This shaft carries a servo motor's rotor and drives the customer's coupling: 21.5 N m peak, 2000 rpm, 490 N radial at z = -31.5 and 98 N axial. z = 0 is the mounting face, positive rearward.

- Coupling: 22 h6 from z = -55 to -8, for an 8 x 7 x 36 key at the end.
- Oil seal lip for 30 mm, between z = -6 and 0.
- Front bearing, 30 mm bore, z = 2 to 18, held both ways; a DIN 471 circlip fits ahead of it.
- Rotor core, 36 mm bore, z = 29 to 83, with an inward tab 5.9 wide and 1.8 high; a 3 mm ring at each end.
- Rear bearing, 20 mm bore, z = 90 to 104; only its inner ring may be touched.
- Encoder hub: 1:10 taper, 9 mm at z = 112, up to 14 long, drawn on by an M4 screw.

Yearly need: 20,000.

Bending is worst at the 22 mm shoulder: 490 × 23.5 / 1045 = 11 MPa. Even tripled for the sharp corner, that is little for C45, so the fits set the sizes.

I turn it from bar, mill two slots, harden the seal track and grind the seats between centres, so that all run true. The track is 29.95 mm, just under the 30.012 bearing seat, so the bearing slides over it without scratching. A 38 mm collar stops the bearing at z = 18, and a groove 28.6 across takes the circlip.

The collar ends at z = 26, which leaves exactly the ring's 3 mm before the core. The core seat is 36.04 for a press fit, with a 6 mm slot open to the rear for the tab. Ahead of the rear bearing a 26 mm land stands 0.3 proud, so the 36 mm face never rubs the seal. The rear end is tapped M4, 12.5 deep.

The part in FreeCAD (millimetres):

```python
"""Shaft."""

from math import radians, tan

import FreeCAD as App
import Part
from FreeCAD import Vector

LEAD_IN = 0.5
PRESS = 0.04
TAP_DRILL = {3: 2.5, 4: 3.3, 6: 5}
FRONT_BEARING, FRONT_BEARING_AT = (30, 62, 16), 2  # 6206
REAR_BEARING, REAR_BEARING_AT = (20, 47, 14), 90  # 6204
CLIP_GROOVE_D = 28.6
CLIP_GROOVE_W = 1.6
STACK_AT = 30
STACK_L = 52
CORE_BORE = 36
PACK, ROTOR_SHEET_T = 27, 1  # the rotor's iron turns with the field, so its sheets may be thicker than the stator's
PACK_L, ROTOR_MIDDLE = PACK * ROTOR_SHEET_T, STACK_AT + STACK_L / 2
ROTOR_AT = ROTOR_MIDDLE - PACK_L
DRIVE_SLOT_W = 6
DRIVE_SLOT_DEPTH = 2
RING_T = 3
SHAFT_D, SHAFT_OUT, SHAFT_END_L, SHAFT_EDGE = 22, 55, 47, 1
KEY_W, KEY_H, KEY_L, KEYWAY_DEPTH = 8, 7, 36, 4
BEARING_FIT, SEAL_TRACK_D, COLLAR_D, ABUTMENT_D, NECK_D = 0.012, 29.95, 38, 26, 16
CORE_SEAT_END, REAR_SEAT_END = 89.7, 105
TAPER_AT, TAPER_L, TAPER_D, TAPER = 112, 14, 9, 0.1
END_TAP, END_DRILL, CENTRE_DEPTH = 12.5, 15, 4.3


def lean(height, angle):
    return height * tan(radians(angle))


def half_section(points):
    """A closed (radius, z) outline, ready to revolve about Z."""
    corners = [Vector(r, 0, z) for r, z in points]
    return Part.Face(Part.makePolygon(corners + corners[:1]))


def turned(points):
    return half_section(points).revolve(Vector(0, 0, 0), Vector(0, 0, 1), 360)


def drilled(d, depth, tapped=0, tap_depth=0):
    """A blind hole down from z = 0 with a 140 degree point; a thread stands at its major diameter."""
    mouth = [(tapped / 2, 0), (tapped / 2, -tap_depth), (d / 2, -tap_depth)] if tapped else [(d / 2, 0)]
    return turned([(0, 0), *mouth, (d / 2, -depth), (0, -depth - lean(d / 2, 20))])


def slot(x, middle, length, width):
    """A round-ended slot along Z, cut outwards from its floor at x."""
    r = width / 2
    low, high = middle - length / 2 + r, middle + length / 2 - r
    outline = [
        Part.LineSegment(Vector(x, r, low), Vector(x, r, high)),
        Part.Arc(Vector(x, r, high), Vector(x, 0, high + r), Vector(x, -r, high)),
        Part.LineSegment(Vector(x, -r, high), Vector(x, -r, low)),
        Part.Arc(Vector(x, -r, low), Vector(x, 0, low - r), Vector(x, r, low)),
    ]
    return Part.Face(Part.Wire([e.toShape() for e in outline])).extrude(Vector(KEY_H, 0, 0))


FRONT_BEARING_END = FRONT_BEARING_AT + FRONT_BEARING[2]


def shaft_profile():
    """The shaft's outline from the drive end to the encoder end, as (radius, station)."""
    end, track, seat, collar = SHAFT_D / 2 - 0.003, SEAL_TRACK_D / 2, (FRONT_BEARING[0] + BEARING_FIT) / 2, COLLAR_D / 2
    core, abutment, rear, neck = (CORE_BORE + PRESS) / 2, ABUTMENT_D / 2, (REAR_BEARING[0] + BEARING_FIT) / 2, NECK_D / 2
    shoulder, groove, ring, c = SHAFT_END_L - SHAFT_OUT, FRONT_BEARING_AT - CLIP_GROOVE_W, ROTOR_AT - RING_T, LEAD_IN
    return [(end - SHAFT_EDGE, -SHAFT_OUT), (end, SHAFT_EDGE - SHAFT_OUT), (end, shoulder), (track - c, shoulder), (track, shoulder + 1), (track, groove),
            (CLIP_GROOVE_D / 2, groove), (CLIP_GROOVE_D / 2, FRONT_BEARING_AT), (seat, FRONT_BEARING_AT), (seat, FRONT_BEARING_END), (collar, FRONT_BEARING_END),
            (collar, ring), (core, ring), (core, CORE_SEAT_END - c), (core - c, CORE_SEAT_END), (abutment, CORE_SEAT_END), (abutment, REAR_BEARING_AT), (rear, REAR_BEARING_AT),
            (rear, REAR_SEAT_END - 1), (rear - c, REAR_SEAT_END), (neck, REAR_SEAT_END), (neck, TAPER_AT - c), (neck - c, TAPER_AT), (TAPER_D / 2, TAPER_AT),
            (taper_radius(TAPER_AT + TAPER_L - 0.3), TAPER_AT + TAPER_L - 0.3), (taper_radius(TAPER_AT + TAPER_L) - 0.3, TAPER_AT + TAPER_L)]


def taper_radius(station):
    return (TAPER_D - TAPER * (station - TAPER_AT)) / 2


KEYWAY_W = KEY_W - 0.02  # P9
DRIVE_SLOT_FROM = ROTOR_AT - DRIVE_SLOT_W / 2 - 1

shaft = turned([(0, -SHAFT_OUT), *shaft_profile(), (0, TAPER_AT + TAPER_L)])
shaft = shaft.cut(slot(SHAFT_D / 2 - KEYWAY_DEPTH, -SHAFT_OUT, 2 * KEY_L, KEYWAY_W))
shaft = shaft.cut(slot(CORE_BORE / 2 - DRIVE_SLOT_DEPTH, CORE_SEAT_END, 2 * (CORE_SEAT_END - DRIVE_SLOT_FROM), DRIVE_SLOT_W))
shaft = shaft.cut(drilled(TAP_DRILL[4], END_DRILL, 4, END_TAP).translated(Vector(0, 0, TAPER_AT + TAPER_L)))
for station, inwards in ((-SHAFT_OUT, 1), (TAPER_AT + TAPER_L, -1)):
    # centres for grinding
    shaft = shaft.cut(Part.makeCone(lean(CENTRE_DEPTH, 30), 0, CENTRE_DEPTH, Vector(0, 0, station), Vector(0, 0, inwards)))

result = shaft.removeSplitter()
Part.show(result)
```
